- The sloping rear wall of an open ball basket on a turning turret. Balls of 16.8 mm lie on it and roll down into a bin.
- Slope: 42 degrees from level, starting at the bin's rear rim.
- Side walls: inner faces 134 mm apart.
- Datum: lower edge, middle of the width.
- Fixing: two tapped blocks on the ball side, one at each side wall. M3 threads at x = ±62, 70 and 90 mm up the slope.
- The wall should reach at least 150 mm up the slope.
- Load: up to 1.0 kg of balls, plus hits from stray ones.
- It swings with the turret, so weight counts.
- Make two a year.

Balls will strike this wall as well as lie on it, so I choose polycarbonate, which bends and recovers. A flat sheet, 134 x 160 x 2 mm, routed to shape, does the job with no forming.

To save weight I cut it into upright slots, 10 mm wide and up to 36 mm long, with 4 mm bars between them. A 16.8 mm ball cannot pass. The slots run up the slope, so a ball rolling down meets a cross edge only at their ends.

The load across the wall is 1.0 x 9.81 x cos 42° = 7.3 N over a 124 mm span, or 113 N mm. On a line up the slope through the slots about 24 mm of solid sheet is left, 16 mm³ of section, so the stress is 7 MPa. Polycarbonate takes several times that.

A solid border of 13 mm at each side carries the four 3.4 mm screw holes.

The part in CadQuery (millimetres):

```python
"""Basket rear. The middle of its width lies at x = -9, so the threads at x = ±62 are at -71 and 53 here; y runs up the slope from the lower edge."""

import cadquery as cq

CLEAR = {2.5: 2.9, 3: 3.4, 4: 4.5, 5: 5.5, 6: 6.6, 8: 9}
THIN = 2
THICK = 4
WINDOW_R, EDGE_R, WEB = 2, 3, 4
BLOCK = 10
BLOCK_WIDE = 10
MOTOR_CHEEK_X = -72
FEED_CHEEK_X = 54
LEFT_OUT, RIGHT_OUT = MOTOR_CHEEK_X - THICK, FEED_CHEEK_X + THICK
BASKET_REAR_L = 160

width = RIGHT_OUT - LEFT_OUT
height = BASKET_REAR_L
middle = ((LEFT_OUT + RIGHT_OUT) / 2, height / 2, 0)

# Rows of slots; a ball does not pass them.
pitch, length = 14, 40
border = 6
columns = 8
slot_wide = pitch - WEB
slot_long = length - WEB
end_slot_long = length - WEB / 2 - border  # the lower and upper rows stop at the border
end_rows_apart = height - 2 * border - end_slot_long

slats = (
    cq.Workplane("XY", origin=middle)
    .rarray(pitch, length, columns, 2)
    .rect(slot_wide, slot_long)
    .extrude(THIN)
    .rarray(pitch, end_rows_apart, columns, 2)
    .rect(slot_wide, end_slot_long)
    .extrude(THIN)
    .edges("|Z")
    .fillet(WINDOW_R)
)

screws = (
    cq.Workplane("XY", origin=middle)
    .rarray(width - BLOCK, 2 * BLOCK_WIDE, 2, 2)
    .circle(CLEAR[3] / 2)
    .extrude(THIN)
)

wall = (
    cq.Workplane("XY", origin=middle)
    .rect(width, height)
    .extrude(THIN)
    .edges("|Z")
    .fillet(EDGE_R)
    .cut(screws)
    .cut(slats)
)

result = wall
```
